This core carries the field of a two-pole, three-phase motor of 1 kW inside a conveyor drum, with 230 V at 50 Hz across the 240 turns of each phase. It surrounds a rotor 54.3 mm in diameter and 120 mm long with an air gap of 0.35 mm, and sits in an aluminium casing bored to 108 mm, which has a lobe for a pin at mid-length reaching 63.5 mm from the axis. The winding has 24 coil sides of 60 wires, each wire 0.8 mm thick, drawn in from the bore; the core takes 13.5 N m at a direct start, can warm by more than 80 K, and is needed 2,000 times a year.

Each pole carries 230 / (4.44 × 50 × 240 × 0.96) = 4.5 mWb, and the steel is shared out to suit. Half of that passes the 12 mm yoke behind the slots: 2.25 mWb / (12 × 120 mm²) = 1.56 T. The 3.4 mm teeth peak at about 1.45 T, so neither part chokes the other.

The teeth have parallel sides, so the flux density stays even along them. The 24 slots between have round floors and about 72 mm² each, of which copper takes 30. A mouth of 2.2 lets the wires in.

The core is 240 sheets of 0.5 mm M400-50A, which limits eddy currents. That is 480,000 sheets a year, so a stamping die that also interlocks them pays. The disc from the 55 mm bore can become a rotor sheet.

The outside is 108.1, for a shrink fit. The casing loosens at about 84 K of warming, so a 4 mm hole takes a pin, and ends short of the slot.

CAD program (build123d, mm):

```python
"""Stator core."""

import math
from build123d import *

STATOR_PIN = (4, 16, 0.8)  # ISO 8752: diameter, length, wall
CORE_D = 126
SPIGOT_D = 108
STACK_L = 120
STATOR_D = SPIGOT_D + 0.1
STATOR_BORE = 55
STATOR_PIN_PLACE = Rot(0, 0, 45) * Location((CORE_D / 2, 0, STACK_L / 2), (0, 90, 0))  # through a lobe of the casing, which loses its grip when hot
SLOTS, TOOTH_W, SLOT_MOUTH, SLOT_NECK_R, SLOT_FLOOR_R = 24, 3.4, 2.2, 28.6, 42
SLOT_HALF = math.pi / SLOTS
SLOT_CENTRE_R = (SLOT_FLOOR_R + TOOTH_W / 2) / (1 + math.sin(SLOT_HALF))  # of the round floor


def half_section(corners):
    with BuildSketch(Plane.XZ) as section:
        Polygon(*[(d / 2, z) for d, z, *_ in corners], align=None)
        for d, z, (edge, size) in [corner for corner in corners if len(corner) == 3]:
            edge(section.vertices().sort_by_distance((d / 2, z))[0], size)
    return section.sketch.faces()[0]


def turned(corners):
    with BuildPart() as piece:
        revolve(half_section(corners), Axis.Z)
    return piece.part


def pin_hole():
    """For the stator pin, through the casing into the yoke."""
    d, length, _ = STATOR_PIN
    return turned([(0, 1), (d, 1), (d, -length - 1), (0, -length - 1 - 0.3 * d)])


def slot_outline(inset, neck_r=SLOT_NECK_R):
    """A stator slot on +x between parallel teeth, with a round floor."""
    side = TOOTH_W / 2 + inset
    floor, neck = SLOT_CENTRE_R * math.sin(SLOT_HALF) - side, neck_r * math.tan(SLOT_HALF) - side / math.cos(SLOT_HALF)
    x, y = SLOT_CENTRE_R - floor * math.sin(SLOT_HALF), floor * math.cos(SLOT_HALF)
    with BuildSketch() as slot:
        with BuildLine():
            Polyline((x, y), (neck_r, neck), (neck_r, -neck), (x, -y))
            ThreePointArc((x, -y), (SLOT_CENTRE_R + floor, 0), (x, y))
        make_face()
    return slot.sketch


def stator_stack():
    slot = slot_outline(0)
    with BuildPart() as core:
        with BuildSketch():
            Circle(STATOR_D / 2)
            Circle(STATOR_BORE / 2, mode=Mode.SUBTRACT)
            with PolarLocations(0, SLOTS):
                add(slot, mode=Mode.SUBTRACT)
            with PolarLocations(SLOT_NECK_R, SLOTS):
                Rectangle(4, SLOT_MOUTH, mode=Mode.SUBTRACT)
        extrude(amount=STACK_L)
    return core.part


with BuildPart() as core:
    add(stator_stack())
    add(STATOR_PIN_PLACE * pin_hole(), mode=Mode.SUBTRACT)

result = core.part
```
